The bottom of a wall-hung electrical cabinet is open and needs closing; the folded steel shell round it measures 630 mm across and 232 mm from back to front. Between the shell's front corners a folded steel lip, 570 mm long, stands on this face's front edge and bears on the door's seal. Three cables, up to 14 mm thick, enter here through M25 glands with 30 mm hexagons, all within 150 mm of the side wall that carries the main switch. A filter fan of 0.5 kg also sits in this face: it clips into a square opening of 125 mm and its frame covers 150 mm. The hall has carbon dust, so no other gaps are allowed. 20 a year.

A flat sheet is enough, since the shell's back and sides stiffen three of its edges. It is 2 mm DC01, 630 × 232 mm, laser-cut with every opening in the same pass and welded all round to the shell and the lip, which leaves no joint for dust. The corners have a 4 mm radius.

The three gland holes are 25.5 mm in diameter and 70 mm from the back, at 40, 80 and 120 mm from the switch's side wall. A 30 mm hexagon measures 34.6 mm over its corners, so the 40 mm pitch leaves 5 mm between neighbours.

The fan's 125 mm opening is centred 260 mm from the same wall and 120 mm from the back. Its 150 mm frame then lies 37 mm inside the front edge and about 48 mm from the nearest gland's corner, so both can be fitted and removed separately.

CAD program (CadQuery, mm):

```python
"""Cabinet floor. x runs from the middle of its width, with the main switch's side wall at x = -315; y runs from the back edge to the front, and z down from the inner face."""

import cadquery as cq

CAB_W = 630
CAB_D = 232
CAB_T = 2
FAN_CUT = 125
FAN_AT = (-55, 120)
GLANDS = [(-235 + k * 40, 70) for k in (-1, 0, 1)]

floor = (
    cq.Workplane("XY")
    .box(CAB_W, CAB_D, CAB_T, centered=(True, False, False))
    .edges("|Z")
    .fillet(4)
    .faces(">Z")
    .workplane(origin=(0, 0, 0))
    .pushPoints(GLANDS)
    .hole(25.5)
    .pushPoints([FAN_AT])
    .rect(FAN_CUT, FAN_CUT)
    .cutThruAll()
)

result = floor
```
